Both ends of a 6 mm toothed belt lie in the grooves of a small aluminium block on a sampler's carriage. I need the piece that keeps the teeth from climbing out.

Datum: the back of the belt, at the block's middle; x along the belt, y across it.
- Belt from y 3 to 9
- Beside it, from y 10 to 16, the block has a land level with the belt's back, with M3 threads at x ±8.5, y 12.8
- A wall stands at y 16, and a fixed beam ends at y 1
- 32 long and 9 high are free, socket screw heads included
- The belt pulls with up to 44 N

200 a year; it is taken off whenever the belt is changed. The carriage is unscrewed first and takes the wall and the height limit with it, so a hex key then reaches the screws from above.

The grooves take the pull, so this piece only has to hold the belt down. A flat plate does that. It is 24 long and runs from y 2 to 16, which covers the belt with 1 mm to spare and rests on the whole land. Since the land is level with the belt's back, tightening the screws can't crush the belt.

Both screws are on one side, so the plate is a short cantilever. Even if all 44 N tried to lift it at the belt's middle, 6.8 mm from the screws, 1.5 mm of sheet would see 46 MPa across the two holes. With 3 mm heads it stands 4.5 high of the 9.

I cut it by laser from stainless 304, with 3.4 mm holes and 1 mm corners, and tumble it, since its edges lie next to the rubber.

CAD program (build123d, mm):

```python
"""Belt plate. Keeps the belt's teeth in their grooves. Origin: on the back of the belt."""

from build123d import *

RIGHT = (1, 0, 0)
BACK = (0, 1, 0)
UP = (0, 0, 1)


def grid(xs, ys, zs):
    """Every combination of the given coordinates; each is a number or several."""
    many = lambda v: [v] if isinstance(v, (int, float)) else list(v)
    return [(x, y, z) for x in many(xs) for y in many(ys) for z in many(zs)]


def both(half, middle=0):
    return middle - half, middle + half


CLEAR = {2: 2.4, 2.5: 2.9, 3: 3.4, 4: 4.5, 5: 5.5}  # ISO 273, medium
BELT_BACK = 0.65
X_PULLEY_R = 6.1
CLAMP_WIDE = 24
CLAMP_Y = (2, 16)
CLAMP_PLATE = 1.5
CLAMP_SCREWS = grid(both(8.5), 12.8, X_PULLEY_R + BELT_BACK)


def facing(point, way):
    """A place whose -z points along way: how a screw sits, and how a hole is drilled."""
    return Plane(point, x_dir=BACK if way[0] else RIGHT, z_dir=-Vector(way)).location


def rod(points, way, d, long, mode=Mode.ADD):
    with Locations(*[facing(p, way) for p in points]):
        Cylinder(d / 2, long, align=(Align.CENTER, Align.CENTER, Align.MAX), mode=mode)


def drill(points, way, d, deep):
    rod(points, way, d, deep, Mode.SUBTRACT)


def window(u, v, radius=0, mode=Mode.ADD):
    """A rectangle between two u and two v."""
    with Locations((sum(u) / 2, sum(v) / 2)):
        RectangleRounded(u[1] - u[0], v[1] - v[0], radius, mode=mode) if radius else Rectangle(u[1] - u[0], v[1] - v[0], mode=mode)


with BuildPart() as plate:
    with BuildSketch():
        window(both(CLAMP_WIDE / 2), CLAMP_Y, 1)
    extrude(amount=CLAMP_PLATE)
    drill([(x, y, 0) for x, y, _ in CLAMP_SCREWS], UP, CLEAR[3], CLAMP_PLATE)

result = plate.part
```
